Fertilizer drops from an auger trough into a closed chute that follows a digging wheel through its trench. You are designing the chute's rear wall.

The datum is the tool's pivot, with the tool down; y is rearward, z up. The ground is at z = -560. The two side walls stand 78 mm apart and will be cut to your line. The front wall's inner face runs from (318, -172) at 45 degrees down to (695, -549), then straight down to (695, -860). The trough's outlet spans y = 346 to 401, above the chute's head; the trough itself is 51 mm in radius about (373.5, -140).

Granules must slide without bridging and leave low down, to the rear. Loose wet soil falls behind the chute, and the fertilizer is corrosive. One per machine, 300 a year.

Granules bridge where a passage narrows suddenly, so this wall runs parallel to the front one: 45 degrees down, then vertical. It starts at y = 428, behind the outlet and clear of the trough. That makes the sloping passage 78 mm deep, as much as it is wide. The leg is 57 mm deep.

One bend does it, with a 20 mm inside radius so that nothing cakes in the corner. The wall stops at z = -740, 120 mm short of the front wall. That opens the chute to the rear, away from the soil it is driven through.

It is 3 mm S235, laser-cut and folded, 78 wide to fit between the side walls, then welded and painted with them. The load is small, and the thickness is there for rust and scraping soil.

CAD program (CadQuery, mm):

```python
"""Chute roof."""

import math
import cadquery as cq

CHUTE_HALF = 39
CHUTE_T = 3
CHUTE_ROOF = [(428, -172), (752, -496), (752, -740)]
BEND_RADIUS = 20

(top_y, top_z), (bend_y, bend_z), (foot_y, foot_z) = CHUTE_ROOF
step = CHUTE_T * math.sqrt(0.5)  # across the 45 degree slope
outer_bend = (bend_y + CHUTE_T, bend_z + CHUTE_T * math.tan(math.radians(22.5)))

# The section of the bent sheet, with sharp corners
roof = (
    cq.Workplane("YZ")
    .polyline(CHUTE_ROOF + [
        (foot_y + CHUTE_T, foot_z),
        outer_bend,
        (top_y + step, top_z + step),
    ])
    .close()
    .extrude(CHUTE_HALF, both=True)
)

# The bend, inside and outside
roof = (
    roof.edges(cq.selectors.NearestToPointSelector((0, bend_y, bend_z)))
    .fillet(BEND_RADIUS)
    .edges(cq.selectors.NearestToPointSelector((0, *outer_bend)))
    .fillet(BEND_RADIUS + CHUTE_T)
)

result = roof
```
